- Soft layer in a drone's battery pack, between the ends of two stacked cells and the fixed stops in the pack's end.
- Cells: soft pouches, 27.5 g each, ends 31 wide and 7.9 high, one on the other. Together they present a face of 31 x 15.8 mm.
- The stops press on a strip near each side of that face. The gap between cells and stops is about 0.86 mm.
- Four cell leads, 1.5 mm thick, come straight out, 8.0 mm either side of the middle and 3.95 mm above and below it. They must not touch one another.
- Drops in the parcel, and cells that grow slightly with age.
- -10 to 40 °C outside, warmer in the pack; 150,000 a year.

A hard spacer would pass every knock to the pouch cells. They grow mainly in thickness, and for that the case leaves 1.35 mm over the stack; the foam takes up what little they grow in length. I use self-adhesive foam 1.2 mm thick. In the 0.86 mm gap it is squeezed by about 0.34 mm, so the cells can't rattle and the foam can still give.

The sheet is 30.2 x 15.6 mm with rounded corners, a little smaller than the face of the two cells, so that it doesn't catch on the case when the cells slide in. Each lead has its own slot of 5 x 1.6 mm, and the foam between the slots keeps the leads apart.

The outline and the four slots are cut in one stroke with a steel-rule die.

The part in OpenSCAD (millimetres):

```openscad
// Cell cushion. Lies between the cells and their stops, and keeps the four tabs apart.

$fn = 96;

CELL = [62, 31, 7.9];
CUSHION = [30.2, 15.6, 1.2];  // the case leaves the cells 1.35 mm, or 8.5 %, to swell
CUSHION_SLOT = [5, 1.6];
CELL_TABS = [[-7.8, 8.0], [-7.8, -8.0], [0.2, -8.0], [0.2, 8.0]];  // height from the middle of the pack's circuit board (not used here) and place across: minus and plus of the lower cell, then of the upper one

width = CUSHION[0];
height = CUSHION[1];
thick = CUSHION[2];

module rounded_rectangle(size, r) {
    offset(r = r)
        square([size[0] - 2 * r, size[1] - 2 * r], center = true);
}

// Slot along y, size is [overall length, width]
module slot(size) {
    hull()
        for (side = [-1, 1])
            translate([0, side * (size[0] - size[1]) / 2])
                circle(d = size[1]);
}

linear_extrude(height = thick)
    difference() {
        rounded_rectangle([height, width], 1);
        for (x = [-1, 1] * CELL[2] / 2, y = [-1, 1] * CELL_TABS[0][1])
            translate([x, y])
                slot(CUSHION_SLOT);
    }
```
